- A patrol robot has a plastic liner behind each tyre. This part joins the front and rear liners of one side and fixes them to the chassis.
- Datum: the point on the road midway between the axles; x forward, z up. The part's inner face lies on a chassis plane 245 mm from the centreline.
- Chassis: M6 threads at x = ±110, z = 140 and x = ±286, z = 561. Its 30 mm square tubes pass through the part's plane at x = ±250, z = 561, with bolts below them down to z = 532.
- Liners, 3 mm ASA, from z = 198 to about 450, where they begin to turn over the tyres: the front one's back face lies on a line through x = 157, 161 and 313 at z = 90, 300 and 560; the rear one's through x = −188, −195 and −320. Both bend with a radius of about 83 mm. This holds 253 mm from the centreline; for every mm nearer to it, each liner lies 0.04 mm farther from x = 0.
- The battery slides out sideways between x = ±140, from z = 170 to 370, on two skids that reach down to z = 158 within x = ±95.
- A bracket fills x = ±90 below z = 198. It is taken off before the battery.
- A plate lies above z = 576. Under it an air filter, x = ±226, needs free air from below.
- Load: spray, stones and the liners' own weight.
- 40 a year.

Everything here lies in one plane, so a flat plate does the job. It is an arch: two legs follow the liners and a 40 mm bar joins them above the battery.

The legs' outer edges copy the liners' back faces less a 0.2 mm glue line, which widens to 0.5 mm at the inner face because the liners lean and the plate's edges are square. At 8 mm thick the plate gives the glue a proper land. Using ASA, like the liners, means that both grow alike in the sun and the joint is not sheared.

The opening is 290 mm wide, 5 mm clear of the battery on each side. That leaves the front leg only about 14 mm wide at its narrowest, enough for liners that carry no load. The feet start at x = ±98, clear of the bracket.

The bar's top edge drops to z = 510, which keeps the way to the air filter open. The 8 mm holes give the M6 screws 1 mm of play each way for a welded chassis. The plate is milled from sheet, as ASA melts under a laser and gives off hydrogen cyanide. It fits either side of the robot.

The part in CadQuery (millimetres):

```python
"""Liner frame."""

import cadquery as cq

SIDES = (1, -1)
WALL, BOND = 3, 0.2  # formed wall, glue line
BELT = (-590, 30, 600, 356, 3.6, 3)
ARCH_WALL = {1: [(156, 90), (160, 300), (312, 560)], -1: [(-187, 90), (-194, 300), (-319, 560)]}  # x, z of the liners' tyre side, 356 mm from the centreline
ARCH_KNEE_R = 80
ARCH_DRAFT = 0.04
TUBE = 30
LOW_RAIL, TOP_RAIL = (40, 140), (85, 561)  # y, z
OUTRIGGER = 180
LOW_OUTRIGGER_X = 110
FLANGE_T = 8
FLANGE_HOLE = 8
SILL = (270, 10)
SILL_Y = LOW_RAIL[0] + TUBE / 2 + OUTRIGGER + SILL[1]
LINER_SCREWS = [(LOW_OUTRIGGER_X, LOW_RAIL[1]), (286, TOP_RAIL[1])]
LINER_DOOR, LINER_TOP = [(98, 127), (98, 154), (134, 160), (145, 171), (145, 335), (222, 470)], [(269, 574), (269, 524), (255, 510)]  # x, z of the liner frame's opening and upper edge


def shifted(line, by):
    """An open polyline moved to its left."""
    normals = [cq.Vector(a[1] - b[1], b[0] - a[0]).normalized() for a, b in zip(line, line[1:])]
    mitres = [(m + n) * (1 / (1 + m.dot(n))) for m, n in zip([normals[0], *normals], [*normals, normals[-1]])]
    return [(p[0] + by * m.x, p[1] + by * m.y) for p, m in zip(line, mitres)]


def liner_screws():
    return [(way * x, z) for way in SIDES for x, z in LINER_SCREWS]


def make_liner_frame():
    """Drawn flat: along the robot in x, height along y. Both liners of a side are bonded to its edges, and the battery passes its opening."""
    halves = []
    for way in SIDES:
        draft = ARCH_DRAFT * (BELT[3] - SILL_Y - FLANGE_T)
        foot, knee, top = [(way * x + draft, z) for x, z in shifted(ARCH_WALL[way], way * (WALL + BOND))]
        on_wall = lambda end, z: (knee[0] + (end[0] - knee[0]) * (z - knee[1]) / (end[1] - knee[1]), z)
        halves.append([(way * x, z) for x, z in (*LINER_DOOR[::-1], on_wall(foot, LINER_DOOR[0][1]), knee, on_wall(top, LINER_TOP[0][1]), *LINER_TOP)])
    radii = [20, 60, 10, 10, 4, 4, 20, ARCH_KNEE_R + WALL + BOND, 4, 3, 10, 10]
    outline = halves[0] + halves[1][::-1]
    frame = cq.Workplane("XY").polyline(outline).close().extrude(FLANGE_T)
    for (x, y), radius in zip(outline, radii + radii[::-1]):
        frame = frame.edges(cq.selectors.NearestToPointSelector((x, y, FLANGE_T / 2))).fillet(radius)
    return frame.faces(">Z").workplane(origin=(0, 0, 0)).pushPoints(liner_screws()).hole(FLANGE_HOLE)


result = make_liner_frame()
```
